We need the main half of a gear case that is also the swinging arm of a robot's left drive wheel. It carries the motor and four gear stages.

Datum: motor axis, at the motor's front face; x toward the wheel, z outboard.
- Motor: 24.4 x 30.8 mm, lying inboard; round its shaft a collar 6.4 mm across and 1.7 mm high; two M3 at 17 mm. The arm swings 22 degrees about its axis.
- Chassis saddle with its cap: bore 28.4, from z -30.8 to -24.4. The cover, joined at z 11.3, carries the other pivot.
- Gear pins, 2 mm: x 12, 24, 36. Axle: x 52, in a bush 10 x 4 mm centred at z 4.5. Gear tips: 9.3 mm radius on the pins, 11.7 on the axle; lowest gear at z 2.2.
- Tyre: 68 mm, from z -1.6 inboard; it carries 7.2 N at z -11.1. The cover's bush is at z 14.3.
- Spring: hooks on at x -2, y 20.5, z 5.6; 13.7 N along the arm.

Dust, some damp. 60,000 a year.

The arm turns about the motor's axis, so one sleeve can hold the motor and serve as the pivot. Its bore is 24.6 mm. Outside it is 29.8 mm, stepping down to a 28 mm journal for the saddle. The tyre's edge passes 52 - 34 - 14.9 = 3.1 mm from it.

I mould the case in ABS, which keeps its size in damp, so the gear centres hold. The cavity forms the sleeve and the core the gear room, so the seats of the gear pins and the bush come from one mould half.

The wheel overhangs. Its 7.2 N load the inner bush with 7.2 x 25.4 / 9.8 = 19 N, so the bush sits in a boss of 13.4 mm. The gear pins are pressed into 4.4 mm bosses of stepped height, which also space the gears.

The floor is 1.8 mm thick and flush with the motor's face, which leaves 1.6 mm to the tyre. The spring's peg is 5.2 mm thick, with two ribs behind it against the steady pull. Three screw ears take the cover.

The part in build123d (millimetres):

```python
"""Left gear case. Here z counts from the floor of the gear room, 1.8 outboard of the motor's face."""

from functools import cache
from math import acos, atan2, cos, degrees, dist, radians, sin
from build123d import *

SIDES = (1, -1)  # left, right
DRAFT = 1.0
LOW_DRAFT = 0.6
RIB_FILLET = 0.5
PILOT_22 = 1.8
BOSS_22 = 4.6
PILOT_26 = 2.1
BOSS_26 = 5.2
ARM = 52
CASE_R = 13
CASE_END_R = 14
CASE_WALL = 1.8
CASE_SEAM = 9.5
CASE_EARS = [(14, 15.9), (46, 16.5), (40, -16.4)]
SLEEVE_R = 14.9
JOURNAL_R = 14
JOURNAL_Z = -26
SLEEVE_END = -33
SPRING_PEG = (-2, 20.5)
SPRING_PEG_D = 5.2
SPRING_D = 7.4
MOTOR_D = 24.4
MOTOR_SCREW = 8.5
FINE = 0.5
PINION = 12
WHEEL = 36
GEAR_PIN_D = 2
GEAR_GAP = 0.3
WHEEL_W = 2
THIRD_W = 3.2
FINE_CENTRES = FINE * (PINION + WHEEL) / 2
WHEEL_SHAFTS = [(k * FINE_CENTRES, 0) for k in range(4)] + [(ARM, 0)]  # motor, three pins, axle
WHEEL_GEAR_ZS = [0.4 + below + k * GEAR_GAP for k, below in enumerate((0, WHEEL_W, 2 * WHEEL_W, 2 * WHEEL_W + THIRD_W))]
AXLE_D = 8
INNER_BUSH = (10, AXLE_D, 4)
BUSH_SEAT = 2.9
PRESS = 0.03
INNER_BUSH_Z = WHEEL_GEAR_ZS[2] - 0.3 - INNER_BUSH[2]


def polar(r, angle, origin=(0, 0)):
    return origin[0] + r * cos(radians(angle)), origin[1] + r * sin(radians(angle))


def discs(d, *places):
    with BuildSketch() as s:
        with Locations(*(places or [(0, 0)])):
            Circle(d / 2)
    return s.sketch


def slot(length, width, at=(0, 0), turn=0):
    with BuildSketch() as s:
        with Locations(at):
            SlotOverall(length, width, rotation=turn)
    return s.sketch


def hull(*circles):
    """The belt round circles (x, y, r), given anticlockwise."""
    pairs = list(zip(circles, circles[1:] + circles[:1]))
    out = [degrees(atan2(b[1] - a[1], b[0] - a[0]) - acos((a[2] - b[2]) / dist(a[:2], b[:2]))) for a, b in pairs]
    with BuildSketch() as s:
        with BuildLine():
            for k, (a, b) in enumerate(pairs):
                ThreePointArc(*[polar(a[2], out[k - 1] + (out[k] - out[k - 1]) % 360 * f, a) for f in (0, 0.5, 1)])
                Line(polar(a[2], out[k], a), polar(b[2], out[k], b))
        make_face()
    return s.sketch


def prism(sketch, z0, z1, draft=0, on=Plane.XY):
    """The sketch at z0, drawn to z1 and narrowing by the draft on the way."""
    solids = []
    for face in sketch.faces():
        solid = Solid.extrude(face.moved(Pos(0, 0, z0)), (0, 0, z1 - z0))
        if draft:
            walls = [f for f in solid.faces() if abs(f.normal_at().Z) < 0.01]
            solid = solid.draft(walls, Plane((0, 0, z0), z_dir=(0, 0, z1 - z0)), draft)
        solids.append(solid.moved(on.location))
    return Part(solids) if len(solids) > 1 else solids[0]


def pad(sketch, z0, z1, draft=0, on=Plane.XY):
    add(prism(sketch, z0, z1, draft, on))


def pocket(sketch, z0, z1, draft=0, on=Plane.XY):
    add(prism(sketch, z0, z1, draft, on), mode=Mode.SUBTRACT)


def eased(room, r, where):
    """A room or a wall with those of its edges rounded whose middle passes the test."""
    solid = room.solid()
    return solid.fillet(r, [edge for edge in solid.edges() if where(edge.position_at(0.5))])


def at_level(*levels):
    return lambda at: any(abs(at.Z - z) < 0.01 for z in levels)


def hollow(sketch, z0, z1, draft, r):
    """Pockets whose floors, at z1, meet their walls in a radius."""
    add([eased(room, r, at_level(z1)) for room in prism(sketch, z0, z1, draft).solids()], mode=Mode.SUBTRACT)


def inside_corners(part, where):
    """The edges along which two faces meet in a notch, if their middle passes the test."""
    faces = {}
    for face in part.faces():
        for edge in face.edges():
            faces.setdefault(edge, []).append(face)
    corners = []
    for edge, pair in faces.items():
        at = edge.position_at(0.5)
        if len(pair) == 2 and where(at):
            a, b = (face.normal_at(at) for face in pair)
            if a.dot(b) < 0.7 and pair[0].distance_to(at + (b - a * a.dot(b)).normalized() * 0.05) < 0.02:
                corners.append(edge)
    return corners


def bosses(places, root, top, d=BOSS_26, pilot=PILOT_26, depth=9, on=Plane.XY):
    """Screw bosses, d across at the top, with cored pilot holes."""
    pad(discs(d, *places), top, root, -LOW_DRAFT, on)
    pocket(discs(pilot, *places), top, top - depth * (1 if top > root else -1), LOW_DRAFT, on)


def case_plan(grow=0):
    return hull((0, 0, CASE_R + grow), (ARM, 0, CASE_END_R + grow))


def case_ears():
    return Sketch() + [slot(BOSS_22 + 3, BOSS_22 + 0.6, (x, y * (1 - 1.2 / abs(y))), 90) for x, y in CASE_EARS]


GEAR_PINS = [(*at, z) for at, z in zip(WHEEL_SHAFTS[1:4], (-0.9, -0.9, 0))]


@cache
def make_left_gear_case():
    with BuildPart() as p:
        pad(case_plan(), -CASE_WALL, CASE_SEAM, LOW_DRAFT)
        pad(case_ears(), -CASE_WALL, CASE_SEAM, LOW_DRAFT)
        pad(discs(2 * SLEEVE_R) + hull((0, 0, 8), (*SPRING_PEG, 3.4)), -CASE_WALL, 0, DRAFT)
        hollow(case_plan(-1.55), CASE_SEAM, 0, LOW_DRAFT, CASE_WALL / 2)
        pocket(discs(5.7, (0, MOTOR_SCREW), (0, -MOTOR_SCREW)), 0, 2, -DRAFT)  # flat seats of the motor's screws
        pocket(discs(PILOT_22, *CASE_EARS), CASE_SEAM, -CASE_WALL, LOW_DRAFT)
        # motor sleeve, which is also the arm's pivot
        pad(discs(2 * SLEEVE_R), -CASE_WALL, JOURNAL_Z, LOW_DRAFT)
        pad(discs(2 * JOURNAL_R), JOURNAL_Z, SLEEVE_END, DRAFT)
        pad(Sketch() + [hull((s * 4, 13, 0.7), (SPRING_PEG[0] + s * 2.4, SPRING_PEG[1], 0.7)) for s in SIDES], -CASE_WALL, -CASE_WALL - 6, LOW_DRAFT)  # ribs behind the spring peg
        add(eased(prism(discs(MOTOR_D + 0.2), -CASE_WALL, SLEEVE_END, -LOW_DRAFT), RIB_FILLET, at_level(-CASE_WALL)), mode=Mode.SUBTRACT)
        pocket(discs(6.6) + discs(3.3, (0, MOTOR_SCREW), (0, -MOTOR_SCREW)), -CASE_WALL, 0)
        # pin seats, axle bearing, spring peg
        for (x, y, z), top in zip(GEAR_PINS, WHEEL_GEAR_ZS):
            pad(discs(4.4, (x, y)), top - 0.15, 0, -DRAFT)
            pocket(discs(GEAR_PIN_D - PRESS, (x, y)), z, top)
        pad(discs(INNER_BUSH[0] + 3.4, (ARM, 0)), INNER_BUSH_Z + BUSH_SEAT, 0, -DRAFT)
        fillet(inside_corners(p.part, lambda at: at_level(0)(at) and at.X > 1.5 * FINE_CENTRES and abs(at.Y) < 8), RIB_FILLET)
        pocket(discs(INNER_BUSH[0] - PRESS, (ARM, 0)), INNER_BUSH_Z, CASE_SEAM)
        pocket(discs(AXLE_D + 0.5, (ARM, 0)), -CASE_WALL, INNER_BUSH_Z, -DRAFT)
        bosses([SPRING_PEG], 0, SPRING_D + 0.2, SPRING_PEG_D)
    return p.part


result = make_left_gear_case()
```
